- Covers the gap where a leaning column passes through the flat deck of a delivery robot, and holds back spilled drinks.
- Datum: deck surface z = 0; x = 0 at the column's inner face, outward; y = 0 at the column's middle at z 4.
- Column: 72 mm wide at x 0, 93 mm at x 31, inner corners R4. It leans 7.5 degrees along y, toward +y on one side of the robot and toward -y on the other; one part must suit both.
- Deck: its notch leaves about 1.2 mm round the column; its edge is at x 31.2, and a cover closes the outside from x 31.5.
- It goes on from the inner side, with the column standing.
- Room: a tray bracket from z 34 up.
- Wiped daily with wet cloths. 6,000 a year.

Since it must slip on from the side, the collar is a U, open outward where the column's cover closes it. Making it symmetrical about y = 0 lets one ABS moulding serve both columns, turned round.

A flange 2 mm thick lies on the deck. It reaches 12 mm inboard and 86 to 100 mm each way along the deck, which gives the adhesive its area. From it a thin lip, about 1.2 mm, rises to 8.5 mm round three sides of the column, so a puddle doesn't run straight down the gap. A 6 mm round joins the two, and a cloth follows it. With the bore's lower edge left sharp, the root behind this round would be about 4 mm thick, twice the flange, and the moulding would show sink marks there and might warp. So that edge has a 4 mm chamfer at 45 degrees, which brings the root down to about 2.5 mm and still leaves the adhesive a strip 7 mm wide inboard of the column.

The lean decides the play. Over 8.5 mm of height the column wanders 0.56 mm each way from the middle, and cut level it is slightly wider than square to its axis. With about 1.2 mm on each flank, 0.2 to 0.3 mm remains at the tightest place, the lip's top edge. The outer ends stop at x 31.

The model, in CadQuery:

```python
"""Column collar. x is measured from the robot's middle, so the column's inner face lies at x = 212; y and z are as in the brief."""

import math
import cadquery as cq

SHUT_OFF = 4  # lean of the edges along which a mould's halves shut on each other
COLUMN_X0 = 212
COLUMN_X1 = 243
COLUMN_IN = 36
COLUMN_OUT = 46.5
COLLAR_X, COLLAR_T, COLLAR_H, COLLAR_BLEND = 200, 2, 8.5, 6
COLLAR_CHAMFER = 4  # on the bore's lower edge, so that the root behind the blend is little thicker than the flange


def tan(degrees):
    return math.tan(math.radians(degrees))


def rounded(*corners):
    """A closed outline from corners (x, y) or (x, y, radius)."""
    points, runs = [cq.Vector(c[0], c[1]) for c in corners], []
    for k, (corner, p) in enumerate(zip(corners, points)):
        a, b = (points[k - 1] - p).normalized(), (points[(k + 1) % len(points)] - p).normalized()
        half, r = a.getAngle(b) / 2, corner[2] if len(corner) > 2 else 0
        runs.append([p + a * (r / math.tan(half)), p + (a + b).normalized() * (r / math.sin(half) - r), p + b * (r / math.tan(half))] if r else [p])
    outline = cq.Workplane("XY").moveTo(runs[0][0].x, runs[0][0].y)
    for k, run in enumerate(runs):
        if k > 0:
            outline = outline.lineTo(run[0].x, run[0].y)
        if len(run) > 1:
            outline = outline.threePointArc((run[1].x, run[1].y), (run[2].x, run[2].y))
    return outline.close()


def tapered(*levels):
    """A drafted body through (outline, height)."""
    wires = [outline.translate((0, 0, h)).val() for outline, h in levels]
    return cq.Workplane(obj=cq.Solid.makeLoft(wires, True))


def column_shadow(play, r=3, x1=260):
    """The column's section with play, as it passes the deck on the left side."""
    slope = (COLUMN_OUT - COLUMN_IN) / (COLUMN_X1 - COLUMN_X0)
    half = lambda x: COLUMN_IN + (x - COLUMN_X0) * slope + play
    x0 = COLUMN_X0 - play
    return rounded((x0, -half(x0), r), (x1, -half(x1)), (x1, half(x1)), (x0, half(x0), r))


def collar_bore(grow, *heights, chamfer=0):
    """The room for the leaning column in its collar, with draft; below the height chamfer it widens at 45 degrees."""
    out = lambda z: grow + max(chamfer - z, 0)
    return tapered(*[(column_shadow(1.6 + out(z) - z * tan(0.6), 4 + out(z), 280).translate((1, 0, 0)), z) for z in heights])


def collar_form(inset=0):
    """All that lies inside the collar's drafted edge and leaning end, moved in by inset."""
    outline = lambda d, end: rounded((COLLAR_X + d, d - 86, 30), (COLUMN_X1 - end, d - 100, 6), (COLUMN_X1 - end, 100 - d, 6), (COLLAR_X + d, 86 - d, 30))
    return tapered(*[(outline(inset + z * tan(1), inset + z * tan(SHUT_OFF)), z) for z in (0, COLLAR_H + 1)])


# flange and raised rim, blended where the rim stands on the flange
collar = (
    cq.Workplane("XY", origin=(180, 0, 0))
    .box(120, 240, COLLAR_T, centered=(False, True, False))
    .union(collar_bore(1.2, 0, COLLAR_H))
    .edges(cq.selectors.BoxSelector((190, -100, COLLAR_T - 0.1), (290, 100, COLLAR_T + 0.1)))
    .fillet(COLLAR_BLEND)
)

result = (
    collar
    .cut(collar_bore(0, -1, COLLAR_CHAMFER, COLLAR_H + 1, chamfer=COLLAR_CHAMFER))
    .intersect(collar_form())
)
```
